This is the inner length of a drone arm that also carries an antenna mast. Measure from the shoulder inside the body's socket, outward.

The socket's 40.2 mm bore runs from 0 to 104 mm. A vertical M4 bolt crosses it at 24 mm. The hinge half at the outer end has the same bore from 218 mm to its shoulder at 264 mm, with a 3 mm rivet in each side at 225 mm. At 114 mm a mast stands on top, and its antenna lead comes up out of the arm through a bush for an 8 mm hole.

Two power leads of 5.5 mm, two 3 mm cables and an 8 mm hose run inside. The rotor, 711 mm out, lifts with up to 177 N. Mass matters. 600 a year.

Both bores take a 40 mm tube with 0.1 mm all round for adhesive, so wall and alloy are what I have to settle.

With a 1 mm wall the bending at the socket's mouth is 177 N × 607 mm = 107 N m, which gives 92 MPa. The lead's hole is the weaker place: nominal stress there is 91 MPa, and the edge of a round hole sees about three times that, some 270 MPa. That is about the yield of 6061-T6, so I use 7075-T6. The hole lies in the top, which lift compresses, so it is less likely to start a crack.

The tube is sawn to 264 mm and drilled, with no other shaping, and weighs about 90 g. Rivet holes sit in the sides, where bending stress is lowest. The 38 mm bore leaves room for leads and hose to pass beside the M4 bolt. Anodising protects it.

The model, in build123d:

```python
"""Mast arm tube. x runs outward from the drone's centre and z up; the shoulder inside the body's socket is at x = 139."""

from build123d import *

CLEAR = {3: 3.4, 4: 4.5, 5: 5.5, 6: 6.6}
TUBE_D, TUBE_WALL = 40, 1
TUBE_START = 139
ARM_BOLT_R = 163
MAST_LEAD_D = 8  # in the tube's top, which thrust compresses
MAST_R = 253
FOLD_R = 407
HINGE_WEB = 4
RIVET_X = 43
RIVET_HOLE = 3.1


def rod(d, start, end):
    start, end = Vector(*start), Vector(*end)
    return Solid.make_cylinder(d / 2, (end - start).length, Plane(start, z_dir=end - start))


UP, DOWN = (0, 0, 1), (0, 0, -1)


def arm_tube(start, end, holes):
    """holes: (diameter, x, the way out through the wall)."""
    with BuildPart() as tube:
        with BuildSketch(Plane.YZ.offset(start)):
            Circle(TUBE_D / 2)
            Circle(TUBE_D / 2 - TUBE_WALL, mode=Mode.SUBTRACT)
        extrude(amount=end - start)
        for d, x, way in holes:
            add(rod(d, (x, 0, 0), Vector(x, 0, 0) + Vector(*way) * TUBE_D), mode=Mode.SUBTRACT)
    return tube.part


SIDES = ((0, 1, 0), (0, -1, 0))
INNER_TUBE = (TUBE_START, FOLD_R - HINGE_WEB, [(CLEAR[4], ARM_BOLT_R, UP), (CLEAR[4], ARM_BOLT_R, DOWN), *[(RIVET_HOLE, FOLD_R - RIVET_X, way) for way in SIDES]])
MAST_TUBE = (*INNER_TUBE[:2], [*INNER_TUBE[2], (MAST_LEAD_D, MAST_R, UP)])

result = arm_tube(*MAST_TUBE)
```
